We need 400 a year of a post that stands between the drone's two body plates, under the antenna mast. Two stand side by side, 46 mm apart, and lead knocks on the mast into both plates.

The plates are 52 mm apart, face to face. A 1.2 mm cover flange lies on the lower one, under the post. An M4 x 12 screw comes up through 3.7 mm of plate and flange; an M4 x 16 comes down through 7.5 mm of mast foot and plate. The cover's upright wall passes 8.8 mm from the post's axis.

Take a 50 N side knock at the antenna, 150 mm above the upper plate. Spray gets in here.

The length follows from the gap: 52 less the 1.2 mm flange gives 50.8 mm, so the post fills the space and the screws don't bow the plates.

A 50 N knock at 150 mm, shared over posts 46 mm apart, pushes or pulls each with 163 N. A 10 mm bar with an M4 hole still has 66 mm² of metal, so the stress is about 2.5 MPa. Strength hardly matters. The diameter gives the screws 3 mm of wall and the plates a broad seat, and leaves 3.8 mm to the cover's wall.

The screws enter 8.3 mm from below and 8.5 mm from above. Both ends are therefore tapped 10 mm deep, with the core hole 2.1 mm deeper for the tap's lead. About 27 mm stays solid between them.

It is bright 6061-T6 bar, faced, drilled and tapped on the lathe, then anodised against spray. Both ends are alike, so it can't be fitted upside down.

The part in CadQuery (millimetres):

```python
"""Mast pillar. Two of these lead a knock on the mast down to both plates, and hold the front cover."""

import cadquery as cq

PITCH = {3: 0.5, 4: 0.7, 5: 0.8, 6: 1.0}  # ISO metric coarse
BODY_GAP = 52
COVER_T = 1.2
PILLAR_D, PILLAR_L, PILLAR_TAP = 10, BODY_GAP - COVER_T, 10


def tap(body, face, d, depth):
    """A blind thread, with its core hole three pitches deeper."""
    body = body.faces(face).workplane().hole(d, depth)
    return body.faces(face).workplane().hole(d - PITCH[d], depth + 3 * PITCH[d])


pillar = cq.Workplane("XY").circle(PILLAR_D / 2).extrude(PILLAR_L)
pillar = tap(pillar, "<Z", 4, PILLAR_TAP)
pillar = tap(pillar, ">Z", 4, PILLAR_TAP)

result = pillar
```
